A display dragon holds its left leg raised. The leg does not move and carries nothing but itself: foam and a foot, about 5 kg. It needs a bone.

The leg lies in one plane. With the hip as origin (forward is −x, up is y, in mm), its middle runs through the knee at (−590, 105), the heel at (−345, −390) and the ankle at (−605, −630). Round that line the foam leg reaches out at least 60 mm. It is split in the leg's plane and closes over the bone from both sides. At the hip a round steel plate, 100 mm across and centred on the origin, lies flat against the bone's inner side and takes all loads.

The worst load is a fitter who steadies himself on the knee with 300 N. Wind on the leg is less. The foot must not droop or turn on its bone. Damp foam, 12 a year.

A single bent tube follows the leg without a joint. Welding three straight pieces would put a weld at the knee and need a jig.

The section is settled at the edge of the hip plate. There the fitter's 300 N acts on 0.54 m, and with the leg's weight that is about 183 N m. A 25 × 2.5 tube has a section modulus of 906 mm³, so the stress is 202 MPa. S235 would leave hardly any margin, and S355 does.

Both bends have a radius of 50 mm, twice the diameter, and lie in one plane, so one tool makes them and the foam's bed is a simple half groove. The knee turns 127° and the heel 76° the other way. These bends also key the foam, which cannot turn on the bone.

The tube starts 45 mm behind the hip's centre, to give the plate a long weld, and ends some 50 mm before the ankle, inside the foam. Its developed length is about 1.37 m.

CAD program (CadQuery, mm):

```python
"""Left leg tube."""

import math

import cadquery as cq

LEG_BONE = {"left": [(45, -7), (-555, 90), (-315, -372), (-570, -595)], "right": [(25, 40), (-225, -360), (12, -835), (-200, -1100)]}
LEG_TUBE = (25, 2.5)
LEG_BEND = 50
points = [cq.Vector(x, y, 0) for x, y in LEG_BONE["left"]]
radius = LEG_BEND
section = LEG_TUBE

path = cq.Workplane("XY").moveTo(points[0].x, points[0].y)
for before, corner, after in zip(points, points[1:], points[2:]):
    along = (corner - before).normalized()
    away = (after - corner).normalized()
    setback = radius * math.tan(along.getAngle(away) / 2)
    start = corner - along * setback
    end = corner + away * setback
    path = path.lineTo(start.x, start.y).tangentArcPoint((end.x, end.y), relative=False)
path = path.lineTo(points[-1].x, points[-1].y).wire()

result = (
    cq.Workplane(cq.Plane(origin=points[0], xDir=cq.Vector(0, 0, 1), normal=points[1] - points[0]))
    .circle(section[0] / 2)
    .circle(section[0] / 2 - section[1])
    .sweep(path)
)
```
